This part carries the signal plug on the side of a round tool changer, 1,500 a year. From the changer's axis (x outward, y across) and the contact block's underside (z = 0), its neighbours are:
- the changer's rim, 28 mm radius, with a slot 21 mm wide between its half-round ends, from z = −1.55 to −6.2 mm, its floor at x = 19.3; two screws with 2 mm points press down into the slot at x = 24.35, y = ±7.9;
- the contact block, x = 29.1 to 49.7, 30.5 mm wide, with 2.6 mm locating holes at x = 37.1, y = ±12.8, and pilots for 2 × 10 mm screws from below at x = 32.6 and 41.6, y = ±12.5;
- a board hanging from that block, 20 mm wide, x = 31.1 to 45.2, underside at z = −4.1;
- a DE-9 plug on x = 49.7, centred at z = −3.3, 19.3 × 10.7 mm behind its flange, with 4-40 posts 25 mm apart.

A hand may push the plug's end, at x = 56.3, up or down with 100 N.

A hollow box with a tongue, a saddle and pegs suits a mould, so this is PBT-GF30. Only the two 4-40 holes are drilled and tapped afterwards.

The tongue is 21 mm wide and 4.5 mm thick and fills the slot's height with 0.15 mm to spare. Two 2.1 mm holes in its top receive the screw points. There a 100 N push gives 100 × 32 = 3,200 N mm on about 60 mm³, or 53 MPa. That is under half the strength of the plastic, but I would test it, because the screw points may dent it first. The saddle fits round the rim beside the tongue.

Inside, the upper room clears the board by 0.3 mm below. A narrower well gives space for solder joints, and the outer end is open for the plug's back, above a 0.9 mm floor.

Two 2.4 mm pegs place the contact block. The four screw heads sit in notches from below, and cores thin the heavy wings and feet. Draft is 0.5°.

CAD program (build123d, mm):

```python
"""Module bracket. Origin: x = 0 is 29.1 mm out from the changer's axis, at the contact block's inner face; z = 0 is that block's underside."""

from math import cos, radians, sin, tan
from build123d import *

BODY_D = 56
EDGE = 0.3
RECESS_EDGE = 0.15
MOUNT_R = 25.6
MOUNT_SPREAD = 18
MODULE_R = 29.1
MODULE_L, MODULE_W, MODULE_CORNER, DRAFT = 20.6, 30.5, 2.3, 0.5
BRACKET_H = 9.8
SADDLE_TOP = 1.7
SADDLE_REACH = 5.2
SCREW_XS, SCREW_Y, SCREW_NOTCH_W, SCREW_NOTCH_TOP = (3.5, 12.5), 12.5, 5.5, 5
SCREW_CLEAR_D = 2.4
SCREW_NOTCH_Y = 10.1
SCREW_SEAT = 5.8
SCREW_SEAT_Y = 14.6
WALL = 1.6
POCKET_R = 0.3
ROOM_W, WELL_W, OPENING_W, OPENING_X, FLOOR_T = 21.2, 17.8, 19.8, 16.2, 0.9
PEG_X = 8
PEG_Y = 12.8
PEG_D = 2.4
PEG_H = 1.8
CORE_D, CORES = 2.4, ((-1.7, 6), (17.9, 3.8))
TONGUE_X = -9.5
TONGUE_W = 21
TONGUE_T = 4.5
TONGUE_CORNER = 1
TONGUE_LEAD = 0.6
MOUNTS = [(MOUNT_R * cos(radians(MOUNT_SPREAD)) - MODULE_R, side * MOUNT_R * sin(radians(MOUNT_SPREAD))) for side in (-1, 1)]
DOG_HOLE_D = 2.1
DOG_HOLE_DEPTH = 1.5
PLUG_Z, POST_PITCH = -3.3, 25
POST_THREAD = 2.845
POST_CORE = 2.25
POST_THREAD_DEPTH = 6.65
POST_DRILL_DEPTH = 7.7
BOARD_T = 1.6
BOARD_PLAY = 0.3
BOARD_Z = PLUG_Z - BOARD_T / 2
UP = (Align.CENTER, Align.CENTER, Align.MIN)
DOWN = (Align.CENTER, Align.CENTER, Align.MAX)


def radial(angle, r, z, across=0):
    """A place on the side of a round piece: z points outward, x along the rim."""
    return Rot(0, 0, angle) * Location(Plane((r, across, z), x_dir=(0, 1, 0), z_dir=(1, 0, 0)))


def bevelled_hole(d, edge, depth):
    CounterSinkHole(d / 2, d / 2 + edge, depth, 90)


def module_outline():
    with BuildSketch() as outline:
        Rectangle(MODULE_L, MODULE_W, align=(Align.MIN, Align.CENTER))
        fillet(outline.vertices().group_by(Axis.X)[0], MODULE_CORNER)
    return outline.sketch


def pocket(x0, x1, width, depth, y=0, z=0):
    """The room of a moulded pocket from x0 to x1, with draft and a rounded floor; it rises from z if depth is positive."""
    with BuildPart() as room:
        with BuildSketch(Plane.XY.offset(z)):
            with Locations(((x0 + x1) / 2, y)):
                RectangleRounded(x1 - x0, width, 2 * POCKET_R)
        extrude(amount=depth, taper=DRAFT)
        fillet(room.edges().group_by(Axis.Z)[-1 if depth > 0 else 0], POCKET_R)
    return room.part


SCREWS = [(x, side * SCREW_Y) for x in SCREW_XS for side in (-1, 1)]
PEGS = [(PEG_X, side * PEG_Y) for side in (-1, 1)]


def bracket_outside():
    """The bracket below its parting line: saddle, tongue, feet and the notches for the screw heads."""
    with BuildPart() as outside:
        with BuildSketch(Plane.XY.offset(-SADDLE_TOP)):
            with Locations((MODULE_L, 0)):
                Rectangle(MODULE_L + SADDLE_REACH, MODULE_W, align=(Align.MAX, Align.CENTER))
        extrude(amount=SADDLE_TOP - BRACKET_H, taper=DRAFT)
        with Locations((-MODULE_R, 0, -SADDLE_TOP)):
            Cone(BODY_D / 2 + BRACKET_H * tan(radians(DRAFT)), BODY_D / 2, BRACKET_H, align=DOWN, mode=Mode.SUBTRACT)
        with BuildPart(mode=Mode.PRIVATE) as tongue:
            with BuildSketch(Plane.XY.offset(-SADDLE_TOP)) as plan:
                Rectangle(-TONGUE_X, TONGUE_W, align=(Align.MAX, Align.CENTER))
                fillet(plan.vertices().group_by(Axis.X)[0], TONGUE_CORNER)
            extrude(amount=-TONGUE_T, taper=DRAFT)
            chamfer(tongue.edges().group_by(Axis.Z)[0], TONGUE_LEAD)
        add(tongue.part)
        for x, y in SCREWS:
            for inner, top in ((SCREW_NOTCH_Y, SCREW_SEAT), (SCREW_SEAT_Y, SCREW_NOTCH_TOP)):  # each head bears on a raised seat
                middle = (inner + 4) * y / SCREW_Y
                add(pocket(x - SCREW_NOTCH_W / 2, x + SCREW_NOTCH_W / 2, 8, BRACKET_H - top, middle, -BRACKET_H), mode=Mode.SUBTRACT)
        for x, depth in CORES:  # the wings and the outer feet are cored from below
            with Locations(*[(x, y, -BRACKET_H) for _, y in PEGS]):
                Cone(CORE_D / 2, CORE_D / 2 - 0.1, depth, align=UP, mode=Mode.SUBTRACT)
    return outside.part


def bracket_moulding():
    with BuildPart() as bracket:
        add(bracket_outside())
        extrude(Pos(0, 0, -SADDLE_TOP) * module_outline(), SADDLE_TOP, taper=DRAFT)
        add(pocket(WALL, OPENING_X + 1, ROOM_W, BOARD_Z - BOARD_PLAY), mode=Mode.SUBTRACT)  # the board hangs clear, from the contact block
        add(pocket(WALL - 0.1, OPENING_X + 2, WELL_W, FLOOR_T - BRACKET_H), mode=Mode.SUBTRACT)
        add(pocket(OPENING_X, MODULE_L + 1, OPENING_W, FLOOR_T - BRACKET_H), mode=Mode.SUBTRACT)
        with Locations(*PEGS):
            Cylinder(PEG_D / 2, PEG_H, align=UP)
        chamfer(bracket.edges().group_by(Axis.Z)[-1], EDGE)
        with Locations(*SCREWS):
            Hole(SCREW_CLEAR_D / 2)
        with Locations(*[(x, y, -SADDLE_TOP) for x, y in MOUNTS]):
            bevelled_hole(DOG_HOLE_D, RECESS_EDGE, DOG_HOLE_DEPTH)
    return bracket.part


with BuildPart() as bracket:
    add(bracket_moulding())
    with Locations(*[radial(0, MODULE_L, PLUG_Z, y) for y in (-POST_PITCH / 2, POST_PITCH / 2)]):
        Cylinder(POST_THREAD / 2, POST_THREAD_DEPTH, align=DOWN, mode=Mode.SUBTRACT)
        Cylinder(POST_CORE / 2, POST_DRILL_DEPTH, align=DOWN, mode=Mode.SUBTRACT)

result = bracket.part
```
